Each motor of a spraying drone stands at the end of an arm. This is the arm's long member, between the hinge fitting and the motor's fitting.

1. Both fittings have round sockets of 25.1 mm bore on one axis, with floors 256.5 mm apart. The inner socket is 41.5 mm deep, the outer one 25 mm.
2. A 3 mm dowel enters each socket from the same side, 5 mm from the inner floor and 13 mm from the outer one. The dowels alone must set length and angle.
3. The motor's axis is 45 mm beyond the outer floor. Thrust is 61 N at most.
4. Three motor leads with a round 12 mm plug must pass through.
5. Weight counts, as the motors run near their limit.
6. Wet with crop spray. 240 a year.

Bending peaks at the inner socket's mouth: 61 N x 260 mm = 15.9 N m. A tube 25 mm outside and 22 inside has a section modulus of 614 mm³, so the stress is 26 MPa, which phenolic laminate bears easily.

The tube weighs about 40 g; in aluminium it would be nearly twice that. The price is flex. At a modulus of 7 GPa the motor rises some 7 mm at full thrust, and that needs a flight test.

Stock tube is sawn to 255.5 mm, which leaves 0.5 mm at each socket floor, so the floors never fight the dowels. Two 3.05 mm holes are drilled in a jig through one wall only, 4.5 mm from the inner end and 238.5 mm apart. The jig matters, because the angle between the holes sets the motor upright. The 22 mm bore passes the plug freely.

The part in build123d (millimetres):

```python
"""Arm tube. z runs outward from its inner end, which lies 0.5 mm from the inner socket's floor; the dowels enter from +x."""

from functools import cache
from build123d import *

CUT = Mode.SUBTRACT
STANDING = (Align.CENTER, Align.CENTER, Align.MIN)
TUBE_END_PLAY = 0.5  # a pinned tube ends short of its socket's floor, so that the pin alone places it
MOTOR_R, HINGE_R = 480, 170
KNUCKLE_L = 50
SOCKET_DEPTH = 41.5
ARM_D = 25
ARM_WALL = 1.5
DOWEL_FREE = 3.05
KNUCKLE_DOWEL_X, MOUNT_DOWEL_X = 13.5, -58  # the inner dowel's place outward from HINGE_R, and the outer one's from MOTOR_R
MOUNT_TUBE_END = -45
ARM_TUBE_FROM = HINGE_R + KNUCKLE_L - SOCKET_DEPTH + TUBE_END_PLAY
ARM_TUBE_L = MOTOR_R + MOUNT_TUBE_END - TUBE_END_PLAY - ARM_TUBE_FROM
TUBE_DOWELS = (HINGE_R + KNUCKLE_DOWEL_X - ARM_TUBE_FROM, MOTOR_R + MOUNT_DOWEL_X - ARM_TUBE_FROM)


def facing(at, z_dir, x_dir=None):
    return Plane(origin=at, x_dir=x_dir, z_dir=z_dir).location


def rod(d, start, end, mode=Mode.ADD):
    start, end = Vector(start), Vector(end)
    with Locations(facing(start, end - start)):
        Cylinder(d / 2, (end - start).length, align=STANDING, mode=mode)


def make_tube(d, wall, length):
    with BuildPart() as tube:
        with BuildSketch():
            Circle(d / 2)
            Circle(d / 2 - wall, mode=CUT)
        extrude(amount=length)
    return tube.part


@cache
def make_arm_tube():
    with BuildPart() as tube:
        add(make_tube(ARM_D, ARM_WALL, ARM_TUBE_L))
        for z in TUBE_DOWELS:
            rod(DOWEL_FREE, (0, 0, z), (ARM_D, 0, z), CUT)
    return tube.part


result = make_arm_tube()
```
